Two of these hold a gimbal's camera head from either side; one design must serve both. Datum: pitch axis, at the head's middle. z runs outward, x forward.

- Cross-beam: end face at z = 14.7, x = −28.8 to −21.5, 15 wide. Two 1.4 mm tapping screws at x = −25, y = ±4.2; their 3 mm bosses stand inside the hollow end.
- Seat at z = 22, facing inward: pilot 10.4 × 1, three M1.4 screws on a 13.6 mm circle at 30, 150 and 270 degrees, dowel at radius 6.8 and 180 degrees. Angles count from x toward −y. One side takes a motor, the other a bearing pin.
- Motor rotor: 18 mm, with a lug at radius 8.4 to 9, which points forward at 0 degrees. Stop it 5 degrees past −135 and +45.
- Head boss: ends at z = 19.7.
- Outside the seat: a 17.2 mm board, back at z = 25, with a 1.2 mm connector; cables; a 1 mm cover, held by two snap hooks 2 mm wide, at x = −25.9 and x = 8.7. Two M1.4 screws, on the seat's 13.6 mm circle at 110 and 320 degrees, hold the board, on posts. Its socket, 1.8 mm along the radius and 4.1 mm across it, takes the motor's pins at radius 6.7 and 230 degrees, through a window in the seat.
- Stay inside z = 30.
- The head weighs 32 g, at 3 g. 40,000 yearly.

One mould makes both sides: the seat suits the motor and the bearing pin alike. The load is small. If one arm takes the whole 0.94 N along the pitch axis, 21.5 mm from the beam, the two side walls alone, 5.4 mm deep where the arm slants, see 20 / (2 × 1.45 × 5.4² / 6) = 1.4 MPa. Stiffness matters more, so the material is PA6-GF30.

The arm is a channel, open outward, with 1.45 mm walls. It runs from z = 20.3, 0.6 mm clear of the head's boss, to z = 27.3, which leaves 0.1 mm between connector and cover. The drum is 20.6 mm across. The neck is 13.4 mm wide and bends inward, widening to the beam's 15 mm.

At the beam a tenon 1 mm high fits between the screw bosses and locates the arm, so the two screws only clamp. A slot through it passes the cables.

Inside the 18.5 mm seat, an arc 1.4 mm high and about 149 degrees long stops the motor's lug.

CAD program (build123d, mm):

```python
"""Yoke arm."""

import math
from functools import cache
from build123d import *

PITCH_Z = 8.2
PITCH_RANGE = (-135, 45)
OVERTRAVEL = 5  # from the end of a range to its hard stop
DRAFT = 0.7
CAST_STOCK = 0.3
FIT = 0.05  # play a side round lips and pilots
HOOK_T = 0.7
HOOK_W = 2
HOOK_ROOM = 0.5
TAIL_ROOM = 0.7
FAR = 80
PORT_PLAY = 0.2
FLANGE_D = 16.2
SPIGOT_D = 10.4
LUG_W = 3
LUG_BORE = 16.8
STOP_H = 1.4
STATOR_PCD, STATOR_SCREWS, BOARD_SCREWS, STATOR_DOWEL = 13.6, (30, 150, 270), (110, 320), (6.8, 180)
DOWEL_HOLE = 1.55
SCREW_HOLE = 1.6
TERMINAL_R = 6.7
TERMINAL_ANGLE = 230
PHASE_SOCKET = (1.8, 4.1, 2)
SEAT_D = 18.5
SEAT_FLOOR = 1
SEAT_BOSS_D = 3.4
SCREW_FLOOR = 1.3
DRIVER_Z = -2.2
DRUM_HOOK_X = 8.7
STOP_GAP = 0.2
TAP_HOLE = 1.6
WALL = 1.3
RIM = 0.8
COVER_T = 1
KNEE_R = 3
EDGE_R = 0.35
BEAM_BACK = -20.6
BEAM_FRONT = -13.3
BEAM_END = 14.7
BEAM_W = 15
YOKE_IN, YOKE_OUT, PITCH_SEAT, PITCH_DRUM_D = 20.3, 27.3, 22, 20.6
YOKE_NECK_W, YOKE_NECK_R, YOKE_RIM, YOKE_WALL = 13.4, 4, 0.95, 1.45
YOKE_OUT_LINE = [(FAR, YOKE_OUT), (-15.3, YOKE_OUT), (-30.1, 16.2)]
YOKE_IN_LINE = [(FAR, YOKE_IN), (-13.8, YOKE_IN), (BEAM_FRONT - PITCH_Z, BEAM_END)]
BEAM_WALL, BEAM_SCREW_X, BEAM_SCREW_Z, BEAM_BOSS_D, TENON_H, YOKE_HOOK_X = 0.9, 4.2, -16.8, 3, 1, -25.9
DUCT_W = 3.6
DUCT_H = 2.4
UP = (Align.CENTER, Align.CENTER, Align.MIN)
DOWN = (Align.CENTER, Align.CENTER, Align.MAX)


def tan(angle):
    return math.tan(math.radians(angle))


def polar(radius, angle):
    return radius * math.cos(math.radians(angle)), radius * math.sin(math.radians(angle))


def on_circle(diameter, angles, z=0):
    return [(*polar(diameter / 2, angle), z) for angle in angles]


def level(z):
    return Plane.XY.offset(z)


def rounded(points, radii):
    """A polygon with a radius at each corner; 0 leaves it sharp."""
    with BuildSketch() as sketch:
        Polygon(*points, align=None)
        for point, radius in zip(points, radii):
            if radius:
                fillet(sketch.vertices().sort_by_distance((*point, 0))[0], radius)
    face = sketch.face()
    return face if face.normal_at().Z > 0 else -face


def turned(profile):
    """A solid of revolution about z from (radius, z) points."""
    with BuildPart() as part:
        with BuildSketch(Plane.XZ):
            Polygon(*profile, align=None)
        revolve(axis=Axis.Z)
    return part.part


def drafted(face, start, end, angle=DRAFT):
    """A prism that has the face's size at z = start and narrows toward z = end."""
    way = Vector(0, 0, 1 if end > start else -1)
    with BuildPart() as part:
        extrude(level(start) * face.faces()[0], amount=abs(end - start), dir=way)
        draft(part.faces().filter_by(lambda f: abs(f.normal_at().Z) < 0.5), Plane((0, 0, start), z_dir=way), angle)
    return part.part


def pin(diameter, start, end, angle=DRAFT):
    """A round boss or core that narrows from z = start toward z = end."""
    return turned([(0, start), (diameter / 2, start), (diameter / 2 - abs(end - start) * tan(angle), end), (0, end)])


def above(line, lift=0, radius=KNEE_R):
    """All that lies above a bent line in the x-z plane, once that is moved up by lift, square to itself."""
    first, knee, last = (Vector(*p) for p in sorted(line))
    one, two = (knee - first).normalized(), (last - knee).normalized()
    normals = [Vector(-way.Y, way.X) for way in (one, two)]
    knee += (normals[0] + normals[1]) * (lift / (1 + normals[0].dot(normals[1])))
    radius += lift if one.cross(two).Z < 0 else -lift
    ends = [knee - one * FAR, knee, knee + two * FAR]
    points = [(p.X, p.Y) for p in ends] + [(ends[2].X, 2 * FAR), (ends[0].X, 2 * FAR)]
    with BuildPart() as part:
        extrude(Plane.XZ * rounded(points, [0, radius]), amount=FAR, both=True)
    return part.part


def keyhole(diameter, neck, tail, radius, inset=0):
    """A drum's outline about the origin with its limb toward -x; tail lists (x, width) from the drum outward."""
    edge = [(0, neck / 2 - inset)] + [(x, w / 2 - inset) for x, w in tail[:-1]] + [(tail[-1][0] + inset, tail[-1][1] / 2 - inset)]
    with BuildSketch() as sketch:
        Circle(diameter / 2 - inset)
        Polygon(*edge, *[(x, -y) for x, y in edge[::-1]], align=None)
        fillet(sketch.vertices().filter_by_position(Axis.X, -diameter / 2, -1), radius + inset)
    return sketch.face()


def hook_window(x, y, width, start, end):
    """The opening that a tail hook at x passes, with room for it to bend back."""
    with BuildPart() as part:
        with Locations((x + FIT, y, (start + end) / 2)):
            Box(FIT + HOOK_T + TAIL_ROOM, width, abs(end - start), align=(Align.MAX, Align.CENTER, Align.CENTER))
    return part.part


TERMINAL = Location(polar(TERMINAL_R, TERMINAL_ANGLE), TERMINAL_ANGLE)


def seat_bosses():
    """Behind a stator's seat: two posts on which the motor board lies, and a pad under each stator screw."""
    with BuildPart() as part:
        for angles, end in ((BOARD_SCREWS, DRIVER_Z), (STATOR_SCREWS, -SCREW_FLOOR)):
            with Locations(*on_circle(STATOR_PCD, angles, end)):
                Cylinder(SEAT_BOSS_D / 2, -end - SEAT_FLOOR / 2, align=UP)
    return part.part


def seat_holes(machined=True):
    """Pilot, window for the phase socket, and holes for screws and dowel."""
    with BuildPart() as part:
        Cylinder(SPIGOT_D / 2 + FIT - (0 if machined else CAST_STOCK), -DRIVER_Z, align=DOWN)
        with Locations(TERMINAL * Pos(PHASE_SOCKET[0] / 2 + PORT_PLAY, 0)):
            Box(TERMINAL_R / 2, PHASE_SOCKET[1] + 2 * PORT_PLAY, SEAT_FLOOR, align=(Align.MAX, Align.CENTER, Align.MAX))
        if machined:
            with Locations(*on_circle(STATOR_PCD, STATOR_SCREWS + BOARD_SCREWS)):
                Cylinder(SCREW_HOLE / 2, -DRIVER_Z, align=DOWN)
            with Locations(polar(*STATOR_DOWEL)):
                Cylinder(DOWEL_HOLE / 2, SEAT_FLOOR, align=DOWN)
    return part.part


def drum_window():
    """Through a seat's floor and out to the seat's wall: it leaves a ledge on the drum, which the cover's hook catches."""
    with BuildPart() as part:
        with Locations((DRUM_HOOK_X - HOOK_T - HOOK_ROOM, 0)):
            Box(SEAT_D, HOOK_W + 2 * PORT_PLAY, SEAT_FLOOR, align=(Align.MIN, Align.CENTER, Align.MAX))
        Cylinder(SEAT_D / 2, FAR, mode=Mode.INTERSECT)
    return part.part


def hard_stop(travel, bore=SEAT_D):
    """The arc that the rotor cup's lug meets just past each end of a joint's travel; it runs out into the wall of the bore."""
    free = OVERTRAVEL + math.degrees(math.asin(LUG_W / LUG_BORE))
    with BuildPart() as part:
        with BuildSketch(Plane.XZ.rotated((0, 0, travel[1] + free))):
            with Locations((FLANGE_D / 2 + STOP_GAP, 0)):
                Rectangle((bore - FLANGE_D) / 2 - STOP_GAP + FIT, STOP_H, align=(Align.MIN, Align.MIN))
        revolve(axis=Axis.Z, revolution_arc=360 - (travel[1] - travel[0]) - 2 * free)
    return part.part


def rim_edges(faces):
    """The edges round a patch of faces."""
    edges = [edge for face in faces for edge in face.edges()]
    return [edge for edge in edges if sum(edge.is_same(other) for other in edges) == 1]


PITCH_STATOR = Location((0, 0, PITCH_SEAT), (180, 0, 0))
BEAM_ROOM_Z = (BEAM_BACK + BEAM_WALL, BEAM_FRONT - BEAM_WALL)


def yoke_outline(inset=0, end=BEAM_BACK - PITCH_Z):
    return keyhole(PITCH_DRUM_D, YOKE_NECK_W, [(YOKE_OUT_LINE[1][0], YOKE_NECK_W), (end, BEAM_W)], YOKE_NECK_R, inset)


def yoke_cover_outline(play=0):
    return yoke_outline(YOKE_RIM + play, BEAM_BACK - PITCH_Z + 0.1)


@cache
def yoke_arm_room():
    with BuildPart() as channel:
        add(drafted(yoke_outline(YOKE_WALL), YOKE_OUT, BEAM_END + WALL))
        add(above(YOKE_IN_LINE, SEAT_FLOOR), mode=Mode.INTERSECT)
        with Locations(PITCH_STATOR):
            add(pin(SEAT_D + 2 * RIM, 3, -SEAT_FLOOR, 0), mode=Mode.SUBTRACT)
            add(seat_bosses(), mode=Mode.SUBTRACT)
        with Locations((BEAM_SCREW_Z - PITCH_Z, 0, BEAM_END + WALL)), GridLocations(0, 2 * BEAM_SCREW_X, 1, 2):
            Cylinder(TAP_HOLE / 2, WALL, align=DOWN)
        with Locations((BEAM_ROOM_Z[1] - PITCH_Z - 0.2, 0, BEAM_END - TENON_H)):
            Box(DUCT_H, DUCT_W, 4, align=(Align.MAX, Align.CENTER, Align.MIN))
        add(hook_window(YOKE_HOOK_X, 0, HOOK_W + 2 * PORT_PLAY, BEAM_END - TENON_H, BEAM_END + WALL))
    with BuildPart() as part:
        extrude(yoke_cover_outline(), amount=FAR / 2)
        add(above(YOKE_OUT_LINE, -COVER_T), mode=Mode.INTERSECT)
        add(channel.part)
    return part.part


with BuildPart() as part:
    add(drafted(yoke_outline(), BEAM_END, YOKE_OUT + 1))
    add(above(YOKE_OUT_LINE), mode=Mode.SUBTRACT)
    add(above(YOKE_IN_LINE), mode=Mode.INTERSECT)
    fillet(rim_edges(part.faces().filter_by(lambda f: f.normal_at().Z > 0.5)), EDGE_R)
    inner = rim_edges(part.faces().filter_by(lambda f: f.normal_at().Z < -0.5 and f.center().Z > BEAM_END + FIT))
    chamfer([edge for edge in inner if edge.center().Z > BEAM_END + FIT], EDGE_R)
    with Locations((sum(BEAM_ROOM_Z) / 2 - PITCH_Z, 0, BEAM_END)):  # tenon between the beam's bosses
        Box(BEAM_ROOM_Z[1] - BEAM_ROOM_Z[0] - 2 * FIT, 2 * BEAM_SCREW_X - BEAM_BOSS_D - 4 * FIT, TENON_H, align=DOWN)
    with Locations((BEAM_ROOM_Z[1] - PITCH_Z, 0, BEAM_END)):
        Box(1, DUCT_W, TENON_H, align=DOWN, mode=Mode.SUBTRACT)
    add(yoke_arm_room(), mode=Mode.SUBTRACT)
    with Locations(PITCH_STATOR):
        Cylinder(SEAT_D / 2, PITCH_SEAT - YOKE_IN, align=UP, mode=Mode.SUBTRACT)
        add(hard_stop(PITCH_RANGE))
        add(seat_holes(), mode=Mode.SUBTRACT)
        add(drum_window(), mode=Mode.SUBTRACT)

result = part.part
```
